A gripper's gearbox has two planetary stages in one ring, and the same planet gear serves both.

- Sun: 12 teeth, module 0.5, 20°, profile shift +0.3.
- Ring: 48 teeth, shifted to match. The centre distance is 7.65 mm.
- Each planet runs on a bronze bush, 5 mm outside (0.02 mm oversize) and 3 mm long, on a fixed 3 mm pin.
- Axial room between the neighbouring faces: 3.7 mm.
- Peak load, with no loss counted: 150 N at each of its two meshes, so 300 N on the pin, in both directions.
- Speed on the pin: up to about 3,400 rpm, in short strokes.
- Greased for life, closed in.
- Three planets per stage, 4,800 a year.

The ring and the sun leave (48 − 12) / 2 = 18 teeth for the planet, with no shift of its own. The teeth are thinned by 0.03 mm for running play.

A width of 3.5 mm uses the axial room and leaves 0.1 mm free at each face. The root stress is then 150 / (3.5 × 0.5 × 0.31) = 280 MPa. A planet's tooth is bent one way by the sun and the other way by the ring, so the load reverses within each turn. That calls for 16MnCr5 with a thin case of 0.2 mm, which leaves a tough core in so small a tooth.

It is turned from bar and hobbed. The 5 mm bore is ground after hardening, so that it is true to size for the bush and runs concentric. Between the bore and the tooth roots 1.4 mm of steel remains. One end of the bore has a 0.3 mm chamfer, where the bush is pressed in.

The model, in FreeCAD:

```python
"""Planet."""

import FreeCAD as App
import Part
from FreeCAD import Vector
from math import acos, cos, degrees, hypot, pi, radians, sin, tan

LEAD = 0.3  # lead-in chamfer
PRESSURE_ANGLE = 20
GEAR_MODULE = 0.5
PLANET_TEETH = 18
GEAR_BACKLASH = 0.03
PLANET_W = 3.5
BUSH = (3, 5, 3)


def polar(r, angle):
    return Vector(r * cos(radians(angle)), r * sin(radians(angle)), 0)


def broken(profile):
    """A half section's corners (r, z) or (r, z, chamfer), with the chamfers cut."""
    points = []
    for k, (r, z, *chamfer_size) in enumerate(profile):
        for other in (profile[k - 1], profile[(k + 1) % len(profile)]) if chamfer_size else ():
            share = chamfer_size[0] / hypot(other[0] - r, other[1] - z)
            points.append((r + (other[0] - r) * share, z + (other[1] - z) * share))
        if not chamfer_size:
            points.append((r, z))
    return points


def half_section(profile):
    """The face that a turned piece is revolved from."""
    points = [Vector(r, 0, z) for r, z in broken(profile)]
    return Part.Face(Part.makePolygon(points + points[:1]))


def tooth_flank(module, teeth, shift, thinning, root_r, tip_r):
    """An involute flank as (radius, half the tooth's angle), from its foot to its tip."""
    involute = lambda a: tan(a) - a
    alpha = radians(PRESSURE_ANGLE)
    pitch_r = module * teeth / 2
    base_r = pitch_r * cos(alpha)
    half = (module * (pi / 2 + 2 * shift * tan(alpha)) - thinning) / (2 * pitch_r) + involute(alpha)
    foot_r = max(base_r, root_r)
    return [(r, degrees(half - involute(acos(base_r / r)))) for r in (foot_r, foot_r + 0.45 * (tip_r - foot_r), tip_r)]


def gear_outline(module, teeth, shift, thinning, tip_r):
    """Involute teeth, the first on the x axis."""
    root_r = module * (teeth / 2 + shift - 1.25)
    flank = tooth_flank(module, teeth, shift, thinning, root_r, tip_r)
    (foot_r, foot), (_, tip), step = flank[0], flank[-1], 360 / teeth
    edges = []
    for middle in (k * step for k in range(teeth)):
        if foot_r > root_r:
            edges.append(Part.LineSegment(polar(root_r, middle - foot), polar(foot_r, middle - foot)).toShape())
        edges.append(Part.Arc(*[polar(r, middle - half) for r, half in flank]).toShape())
        edges.append(Part.Arc(*[polar(tip_r, middle + a) for a in (-tip, 0, tip)]).toShape())
        edges.append(Part.Arc(*[polar(r, middle + half) for r, half in reversed(flank)]).toShape())
        if foot_r > root_r:
            edges.append(Part.LineSegment(polar(foot_r, middle + foot), polar(root_r, middle + foot)).toShape())
        edges.append(Part.Arc(*[polar(root_r, middle + a) for a in (foot, step / 2, step - foot)]).toShape())
    return Part.Face(Part.Wire(edges))


def tip_radius(module, teeth, shift=0.0):
    return module * (teeth / 2 + shift + 1)


PLANET_R = tip_radius(GEAR_MODULE, PLANET_TEETH)
PLANET_BORE = BUSH[1]
PLANET_PROFILE = [(PLANET_BORE / 2, 0), (PLANET_R, 0, 0.15), (PLANET_R, PLANET_W, 0.15), (PLANET_BORE / 2, PLANET_W, LEAD)]

blank = half_section(PLANET_PROFILE).revolve(Vector(0, 0, 0), Vector(0, 0, 1), 360)
# half a tooth's turn puts the blank's seam in a gap, so that it splits no tooth
blank.rotate(Vector(0, 0, 0), Vector(0, 0, 1), 180 / PLANET_TEETH)
teeth = gear_outline(GEAR_MODULE, PLANET_TEETH, 0, GEAR_BACKLASH, PLANET_R + 0.02).extrude(Vector(0, 0, PLANET_W))

result = blank.common(teeth).removeSplitter()
Part.show(result)
```
